- One of two pivots on which a toy drone's small camera head is tilted by hand through 90° and stays put.
- Datum: the head's side face, on the tilt axis; distances outward in mm.
- Head: a socket 0.9 deep, Ø4.6 with two flats 3.8 apart, and a cored hole beyond it for a 1.4 mm tapping screw.
- Fixed cheek: from 0.1 to 2.2, with a 4.7 bore.
- Rubber ring, 4.5 inside and 1 thick, lies against the cheek's outer face. Squeezed to 0.75 it gives the friction.
- Turning the head must not loosen the screw.
- Screw head: Ø2.7, 1.16 high.
- 200,000 a year.

If the pivot could turn on the head, every tilt would work at the screw. So its inner end is a 0.8 mm tenon with flats 3.7 mm apart, which keys it to the head, and all the sliding happens at the ring and in the cheek.

The shank is 4.5 mm across, 0.2 mm under the cheek's bore. It is 2.95 mm long: 2.2 to the cheek's outer face and 0.75 for the squeezed ring. Because the shank bottoms on the head, the squeeze is set by the moulding and not by how hard the screw is driven.

A 9 mm flange, 1.8 mm thick, covers the ring, which is 6.5 mm across. The screw's head sits 1 mm deep in it. I mould the part in ABS, parted under the flange, and chamfer the outer edge by 0.7 mm.

The model, in FreeCAD:

```python
"""Pivot cap. From the face that bears on the camera head."""

import FreeCAD as App
import Part
from FreeCAD import Vector

THIN = 1.0  # depth of the recess for the screw's head
SMALL, LARGE = 1.4, 1.7  # tapping screws
CLEAR = {SMALL: 1.6, LARGE: 1.9}
SINK = {SMALL: 3.0, LARGE: 3.6}
CHEEK_Y = 11.7
CHEEK_T = 2.1
THRUST_Y = CHEEK_Y - 0.1  # the camera head's collars
TENON = (3.7, 0.8)  # keys each pivot cap to the head: across its flats, length
TRUNNION_D = 4.5
PIVOT_CAP = (9, 1.8)
RING_GAP = 0.75


def prism(outline, start, way):
    """A prism on an outline of (y, z) points, from x = start."""
    points = [Vector(start, y, z) for y, z in outline]
    return Part.Face(Part.makePolygon(points + points[:1])).extrude(way)


shank = CHEEK_Y + CHEEK_T + RING_GAP - THRUST_Y
top = shank + PIVOT_CAP[1]
bottom = -TENON[1]

# Half section in the YZ plane: radius, height
section = [
    (CLEAR[SMALL] / 2, bottom),
    (TRUNNION_D / 2 - 0.2, bottom),
    (TRUNNION_D / 2, bottom + 0.2),
    (TRUNNION_D / 2, shank),
    (PIVOT_CAP[0] / 2, shank),
    (PIVOT_CAP[0] / 2, top - 0.7),
    (PIVOT_CAP[0] / 2 - 0.7, top),
    (SINK[SMALL] / 2, top),
    (SINK[SMALL] / 2, top - THIN),
    (CLEAR[SMALL] / 2, top - THIN),
]
points = [Vector(0, r, z) for r, z in section]
cap = Part.Face(Part.makePolygon(points + points[:1])).revolve(Vector(0, 0, 0), Vector(0, 0, 1), 360)

# The tenon's flats, with their chamfers
flat = TENON[0] / 2
envelope = prism(
    [
        (-flat + 0.2, bottom),
        (flat - 0.2, bottom),
        (flat, bottom + 0.2),
        (flat, 0),
        (PIVOT_CAP[0], 0),
        (PIVOT_CAP[0], top + 1),
        (-PIVOT_CAP[0], top + 1),
        (-PIVOT_CAP[0], 0),
        (-flat, 0),
        (-flat, bottom + 0.2),
    ],
    -PIVOT_CAP[0],
    Vector(2 * PIVOT_CAP[0], 0, 0),
)

result = cap.common(envelope).removeSplitter()
Part.show(result)
```
